In a two-jaw air gripper, this part turns the piston's upright stroke into the jaws' sideways stroke, both ways and at one to one. Origin: centre of its lower end with the jaws closed; Z towards the piston, X along the jaws; mm.

- Jaws: a T-slot in each, rising outwards at 45°. Its floor crosses z 0 at x ±4.07. Slot 6 wide and 2.3 deep, mouth 3.3, lips 2 thick.
- Side room: 8.9 between the guide's ribs.
- Height: roof at z 9.7; cover at z -4.5, with 4 of travel downwards.
- Piston rod: 5.9 pilot, end face at z 7, M3 thread. An M3x8 cap screw comes from below, head 5.5 x 3.
- Force from the rod at 8 bar: 221 N up, 251 N down, shared by both jaws.
- Greased sliding contact. One per gripper, 1,000 a year.

Driving both ways calls for a hook on each slope: its outer face pushes the jaw out and its inner faces pull it back. The slopes are 45 degrees, for the one-to-one ratio.

The block is 22 mm long, 8 mm wide and 9 mm high, which passes between the ribs and under the roof. Each hook is 5.7 mm wide and 2.2 mm thick on a 3 mm neck. That leaves 0.1 mm of play in the slot's depth, or 0.14 mm along the jaw. Its far end tapers by 0.6 mm a side, so that it finds the slot at assembly.

The faces slide under load, so the part is 16MnCr5, milled from bar and case hardened. Only the open outer faces are ground, because a wheel can't easily reach the grooves behind the hooks.

A gap 6.5 mm wide and 4.5 mm high takes the screw's head. The rod's pilot sits 2 mm deep in a 6 mm seat, and 2.5 mm of steel remains between the two for the screw to clamp.

CAD program (CadQuery, mm):

```python
"""Wedge. Roof-shaped block with two T-hooks, screwed to the end of the piston's rod; z = 0 is the tip."""

import math
import cadquery as cq

LENGTH, WIDTH = 42, 27
M3_CLEAR = 3.2
SLOPE = 45  # of the hooks
HOOK_PLAY = 0.1  # the T-slots stay as hardened; in a grip each hook bears on one side of its play
HEAD_L, HEAD_W, HEAD_H, HEAD_TIP = 22, 8, 9, 8
SLOT_W, SLOT_T, SLOT_NECK, LIP_T = 6, 2.3, 3.3, 2
HOOK_SIDE, LIP_CLEAR = 0.15, 0.3
HOOK_W, HOOK_T, NECK_W = SLOT_W - 2 * HOOK_SIDE, SLOT_T - HOOK_PLAY, SLOT_NECK - 2 * HOOK_SIDE
HOOK_GROOVE = LIP_T + LIP_CLEAR
HOOK_LEAD = (2, 0.6)
GAP_W, GAP_H, GAP_R = 6.5, 4.5, 0.5  # between the hooks, for the piston screw's head
ROD_SEAT_D, ROD_SEAT, SEAT_CHAMFER = 6, 2, 0.2  # for the rod's pilot; it stays as hardened
SIN, COS = math.sin(math.radians(SLOPE)), math.cos(math.radians(SLOPE))
HOOK_FACE = cq.Plane((HEAD_TIP / 2, 0, 0), (COS, 0, SIN), (-SIN, 0, COS))
HOOK_NOSE = (HEAD_L - HEAD_TIP) / 2 * COS + HEAD_H * SIN  # the hook's far end, along its plane

# The right half
gap = cq.Workplane("XY").box(GAP_W, 2 * HEAD_W, 2 * GAP_H).edges("|Y").fillet(GAP_R)
wedge = (
    cq.Workplane("XZ")
    .polyline([(0, 0), (HEAD_TIP / 2, 0), (HEAD_L / 2, (HEAD_L - HEAD_TIP) / 2 * SIN / COS), (HEAD_L / 2, HEAD_H), (0, HEAD_H)])
    .close()
    .extrude(HEAD_W / 2, both=True)
    .cut(gap)
)

# Each side is cut down to the hook's width, with a tapered nose, and grooved right through for the jaw's lip
side = [(-HEAD_TIP, HOOK_W / 2), (HOOK_NOSE - HOOK_LEAD[0], HOOK_W / 2), (HOOK_NOSE, HOOK_W / 2 - HOOK_LEAD[1])]
hook_sides = (
    cq.Workplane(HOOK_FACE)
    .rect(LENGTH, WIDTH)
    .polyline([(x, -y) for x, y in side] + side[::-1])
    .close()
    .extrude(HOOK_T)
)
grooves = (
    cq.Workplane(HOOK_FACE)
    .workplane(offset=HOOK_T)
    .pushPoints([(0, -(NECK_W + HEAD_W) / 2), (0, (NECK_W + HEAD_W) / 2)])
    .rect(LENGTH, HEAD_W)
    .extrude(HOOK_GROOVE)
)
wedge = wedge.cut(hook_sides).cut(grooves).mirror("YZ", union=True)

# Seat for the rod's pilot, and the hole for the piston screw
wedge = (
    wedge.faces(">Z")
    .workplane(origin=(0, 0, HEAD_H))
    .cboreHole(M3_CLEAR, ROD_SEAT_D, ROD_SEAT)
    .faces(">Z")
    .edges("%CIRCLE")
    .chamfer(SEAT_CHAMFER)
)

result = wedge
```
